- A deck's inner rim stands on an upright kerb, 82.55 high and 7.94 thick. This part carries the kerb and stiffens it from below.
- Plan, with x from the cart's closed side and y from its centreline: the deck's edge runs on R3,300 about (3141, -1975) as far as x 2,399, then straight at 13 degrees.
- The kerb stands 55 to 63 behind that edge. A wall, 12 to 20 behind it, comes up from below and is cut to suit this part.
- Ends: at x 1,154 the edge of a shelf plate, 7.94 thick and level with this part, to which it is welded; at x 3,483 an end plate.
- Between x 1,154 and 1,771 the wall is a removable cover and gives no support. That stretch is 715 long on the curve and carries 29.4 kN, spread evenly.
- The deck above is 9.53 thick and welded to the kerb.
- Yearly need: 40. Dry indoor use.

Over the removable cover, the kerb must span 715 without the wall. The moment is 29.4 x 0.715 / 8 = 2.6 kN m. The bare kerb has a section modulus of 9,000 mm³ at most, which would mean 290 MPa or more. The deck helps from above, but the lower edge has no flange. A strip welded under it makes a beam, with the deck as the upper flange and this part as the lower one.

The strip is 63 wide and 7.94 thick. Its middle lies 91 below the deck's, so it carries 2.6 / 0.091 = 29 kN, or 58 MPa.

The width follows from its neighbours. It starts flush with the wall's front face, 12 behind the deck's edge, and ends 75 behind it. That leaves 12 beyond the kerb for a fillet weld.

The curve lies in the strip's own plane, so laser-cutting it from S235 plate is simpler than bending a bar on edge. It is painted with the frame.

The model, in CadQuery:

```python
"""Ledge."""

from math import asin, cos, degrees, radians, sin, tan
import cadquery as cq

T_SKIRT = 4.76
T_WEB = 7.94
LENGTH = 3500
OVERHANG = 12
TIP_X = LENGTH - OVERHANG
NOSE_X, NOSE_R, BLEND_ANGLE, FLANK_R, FLARE = 700, 600, 43, 3300, 13
LEDGE_SETBACK = 75
LIFT_X = (1150, 2400)
NOSE_WEB_X = LIFT_X[0]


def on_arc(centre, radius, slope):
    """The point of the cut-out's edge at which it runs at that angle to x."""
    return centre[0] - radius * sin(radians(slope)), centre[1] + radius * cos(radians(slope))


NOSE_CENTRE = (NOSE_X + NOSE_R, 0)
FLANK_CENTRE = on_arc(NOSE_CENTRE, NOSE_R - FLANK_R, BLEND_ANGLE)
NOSE_FACE_X = NOSE_WEB_X + T_WEB / 2


def cutout_edge(setback, x0, x1):
    """Start, middle and end of the flank's arc, widened by setback, and the end of its straight, from x0 to x1."""
    radius = FLANK_R + setback
    start = degrees(asin((FLANK_CENTRE[0] - x0) / radius))
    first, middle, last = (on_arc(FLANK_CENTRE, radius, a) for a in (start, (start + FLARE) / 2, FLARE))
    return first, middle, last, (x1, last[1] + (x1 - last[0]) * tan(radians(FLARE)))


inner = cutout_edge(OVERHANG, NOSE_FACE_X, TIP_X - T_SKIRT)
outer = cutout_edge(LEDGE_SETBACK, NOSE_FACE_X, TIP_X - T_SKIRT)

result = (
    cq.Workplane("XY")
    .moveTo(*inner[0])
    .threePointArc(inner[1], inner[2])
    .lineTo(*inner[3])
    .lineTo(*outer[3])
    .lineTo(*outer[2])
    .threePointArc(outer[1], outer[0])
    .close()
    .extrude(T_WEB / 2, both=True)
)
```
